- Joins the upper and lower halves of an exoskeleton's thigh and lets its length be set. One lies on the outer and one on the inner face of each thigh.
- Datum: y down from the hip axis; x from the line of the bolts, which lies 17 mm behind the plates' front edge.
- Upper half: two 8 mm bolts at y = 135 and 173.
- Lower half: two 8 mm bolts, 38 mm apart, which move with the length. They lie between y = 197 and 355 as hip to knee goes from 370 to 490 mm.
- Each half has two ribs along y at x = ±7, 1.2 mm high and 3 mm wide at the base, with 45° flanks.
- The lower half's end, 183 mm short of the knee, should show the length.
- Load per slide: 55 N·m in its plane, reversing, and 3.5 kN along it. No play is allowed.
- 240 a year.

Friction alone would let the halves creep under a reversing torque, so the ribs must carry it. I give the slide two V-grooves along its whole length, 0.03 mm narrower a side than the ribs. The bolts wedge them together and the play is gone. Clamping then has only the length to hold.

The bar is milled from 7075-T6, 30 mm wide, 5 mm thick and 250 mm long. That width stays 2 mm inside the plates' front edge. Two round holes fix it to the upper half, and an 8.2 mm slot takes the moving bolts. The slot's ends stop the travel at 370 and 490 mm.

Beside the slot, 55 N·m gives 76 MPa and the pull another 33 MPa.

A scale with a line every 5 mm is engraved on the outside, where the lower half's end reads it.

The model, in CadQuery:

```python
"""Thigh slide. Bolted to the hip's module; the knee's module is clamped in its slot, and its end reads the scale.
Its two grooves wedge on the plates' ribs, which take the drives' torque without play; friction has only the length to hold."""

import cadquery as cq

THIGHS = (370, 490)
MODULE_END = 183
SLIDE_BOLTS = (135, 173)
SLIDE_W = 30
SLIDE_T = 5
SLIDE_HOLE = 8.2
VEE_X = 7
VEE_HALF = 1.5
VEE_TIGHT = 0.03
TICK, TICK_DEPTH = 5, 0.3
BOTH = (-1, 1)


def slot(a, b, width):
    """A slot through the slide's thickness, whose end centres are at a and b along Y."""
    return (
        cq.Workplane("XY", origin=(0, (a + b) / 2, 0))
        .slot2D(b - a + width, width, 90)
        .extrude(SLIDE_T)
    )


def travel_slot(a, b, size, width):
    """A slot in which a screw of this size travels from a to b and meets both ends."""
    play = (width - size - 0.04) / 2
    return slot(a + play, b - play, width)


def ticks(spots, length):
    """Cutter for engraved lines along X, from the spots (y) into the top face."""
    grooves = cq.Workplane("YZ", origin=(-SLIDE_W / 2 + 2, 0, SLIDE_T))
    for y in spots:
        grooves = grooves.polyline([(y, -TICK_DEPTH), (y + TICK_DEPTH, 0), (y - TICK_DEPTH, 0)]).close()
    return grooves.extrude(length)


def vees(span, half):
    """Cutter for the slide's two V-ways along Y."""
    ways = cq.Workplane("XZ", origin=(0, span[0], 0))
    for s in BOTH:
        x = s * VEE_X
        ways = ways.polyline([(x - half, 0), (x + half, 0), (x, half)]).close()
    return ways.extrude(span[0] - span[1])


SLIDE_TRAVEL = (THIGHS[0] - SLIDE_BOLTS[1], THIGHS[1] - SLIDE_BOLTS[0])
SLIDE_ENDS = (SLIDE_BOLTS[0] - SLIDE_W / 2, SLIDE_TRAVEL[1] + SLIDE_W / 2)
SLIDE_TICKS = [length - MODULE_END for length in range(THIGHS[0], THIGHS[1] + 1, TICK)]
SLIDE_TICK_L = 6

half = VEE_HALF - VEE_TIGHT
result = (
    slot(SLIDE_BOLTS[0], SLIDE_TRAVEL[1], SLIDE_W)
    .cut(travel_slot(*SLIDE_TRAVEL, 7.95, SLIDE_HOLE))
    .cut(
        cq.Workplane("XY")
        .pushPoints([(0, y) for y in SLIDE_BOLTS])
        .circle(SLIDE_HOLE / 2)
        .extrude(SLIDE_T)
    )
    .cut(vees(SLIDE_ENDS, half))
    .cut(ticks(SLIDE_TICKS, SLIDE_TICK_L))
)
```
